At the hip of our exoskeleton a moving link swings past a hard stop and could trap a finger. The wearer can't feel it, so we need a cover: two per machine, 200 a year.

Take the hip axis and the wearer-side face of the fixed link as datum. The stop is a ring segment on that face, 55 mm in outer radius; with its screw heads it stands 7.75 mm high. The moving link is 66 mm wide with a round end about the axis, and leaves downward. Its back lies 17.3 mm from the datum, with four M3 threads at x = ±26.5 mm, level with the axis and 20 mm below it. An open channel, 40.3 mm wide and 11.8 mm deep, runs the whole length of that back and out through the round end. A 40 mm wide bar slides in it and stands 0.2 mm proud; its upper end lies 40 mm below the axis at the shortest thigh and 160 mm at the longest. The cover turns with this link through 134° from stop to stop.

The waist arm starts 84 mm above the axis. Lower down the link, a plate stands 6 mm proud of its back towards the wearer; stay below that. Loads are only knocks and clothing.

The cover must enclose a round stop and turn with the link, so I make it a dish, turned from ABS and then milled. At 200 a year a mould isn't worth its cost.

The skirt's inner radius is 55.5 mm, 0.5 mm outside the stop, and its rim runs 0.5 mm from the fixed link: too narrow for a finger. The skirt wall is 1.5 mm, which makes the dish 114 mm across. It stays straight for 8 mm, past the stop's screw heads, and then slopes in at 45°, so there is no hard corner against the wearer.

The floor is 2 mm thick and lies on the link's back, well under the 6 mm plate. Four countersunk M3 holes keep the screw heads flush. A notch 67 mm wide, starting 27 mm below the axis, lets the link out with 0.5 mm each side. The floor also has a shallow relief, 41 mm wide and 0.5 mm deep, in line with the bar. The bar stops 13 mm short of the floor and doesn't need this room, so the relief serves as the seat of a block.

A plain dish doesn't keep every finger out: the link's channel leads in under the floor's lower edge, through an opening 40 mm wide and 12 mm high, and from there it is 68 mm to the stop, within a slim finger's reach. So a block 39.3 mm wide, 11.8 mm high and 5 mm thick fills the channel, flush with that edge, and leaves only 0.5 mm to the channel's sides and floor. The lathe can't leave it standing in the dish, so it is a separate piece of ABS, solvent-welded into the relief.

The model, in CadQuery:

```python
"""Hip shroud. z = 0 is its rim, 0.5 mm from the datum face towards the wearer; z points away from the wearer and y up.
The moving link is called the sleeve here."""

import cadquery as cq

CLEAR = {2.5: 2.7, 3: 3.4, 4: 4.5, 5: 5.5, 6: 6.6}
SUNK_HEAD = 2.24  # ISO 10642, times the thread

DRUM_D = 110
SHROUD_T, SHROUD_WALL, SHROUD_GAP, SHROUD_SKIRT = 2, 1.5, 0.5, 8  # a dished cover turns with the sleeve over the stop
SHROUD_NOTCH = 27
SHROUD_BOLT_PITCH = 20
SHROUD_BLOCK_T = 5  # shuts the sleeve's channel to fingers
THIGH_LINK = dict(width=66, bar=40)
LINK_T = 17
CLAMP_PINCH = 0.2
BAR_T, SLIDE_PLAY = 12, 0.3

SLEEVE_BACK = CLAMP_PINCH - LINK_T
SHROUD_FACE, SHROUD_R, SHROUD_CONE = SLEEVE_BACK - SHROUD_T, DRUM_D / 2 + SHROUD_GAP, -SLEEVE_BACK - SHROUD_SKIRT
SHROUD_OUTER_R, SHROUD_OUTER_CONE, RIM_CHAMFER = SHROUD_R + SHROUD_WALL, SHROUD_CONE + 1.3, 0.5
SHROUD = [
    (0, SHROUD_FACE),
    (SHROUD_OUTER_R - SHROUD_OUTER_CONE, SHROUD_FACE),
    (SHROUD_OUTER_R, SHROUD_FACE + SHROUD_OUTER_CONE),
    (SHROUD_OUTER_R, -RIM_CHAMFER),
    (SHROUD_OUTER_R - RIM_CHAMFER, 0),
    (SHROUD_R, 0),
    (SHROUD_R, SLEEVE_BACK + SHROUD_CONE),
    (SHROUD_R - SHROUD_CONE, SLEEVE_BACK),
    (0, SLEEVE_BACK),
]


def wall_middle(link):
    return (link["width"] + link["bar"]) / 4


def shroud_notch(link):
    height = DRUM_D / 3
    return (
        cq.Workplane("XY")
        .center(0, -SHROUD_NOTCH - height / 2)
        .rect(link["width"] + 2 * SHROUD_GAP, height)
        .extrude(SHROUD_FACE)
        .edges("|Z")
        .fillet(4)
    )


def shroud_relief(link):
    """The seat of the channel's block, in line with the sliding bar, which stops short of this floor."""
    return (
        cq.Workplane("XY", origin=(0, 0, SLEEVE_BACK))
        .rect(link["bar"] + 2 * SHROUD_GAP, link["width"] + 4)
        .extrude(-SHROUD_GAP)
        .edges("|Z")
        .fillet(4)
    )


link = THIGH_LINK

cover = (
    cq.Workplane("XZ")
    .polyline(SHROUD)
    .close()
    .revolve(360, (0, 0), (0, 1))
    .cut(shroud_notch(link))
    .cut(shroud_relief(link))
)

# countersunk from the outer face
cover = (
    cover.copyWorkplane(cq.Workplane("YX", origin=(0, -SHROUD_BOLT_PITCH / 2, SHROUD_FACE)))
    .rarray(SHROUD_BOLT_PITCH, 2 * wall_middle(link), 2, 2)
    .cskHole(CLEAR[3], SUNK_HEAD * 3, 90)
)

# a separate ABS block, solvent-welded into the relief; it is as high as the channel is deep
block = cq.Workplane("XY", origin=(0, -SHROUD_NOTCH, SLEEVE_BACK - SHROUD_GAP)).box(
    link["bar"] + SLIDE_PLAY - 2 * SHROUD_GAP, SHROUD_BLOCK_T, BAR_T - CLAMP_PINCH, centered=(True, False, False)
)

result = cover.union(block)
```
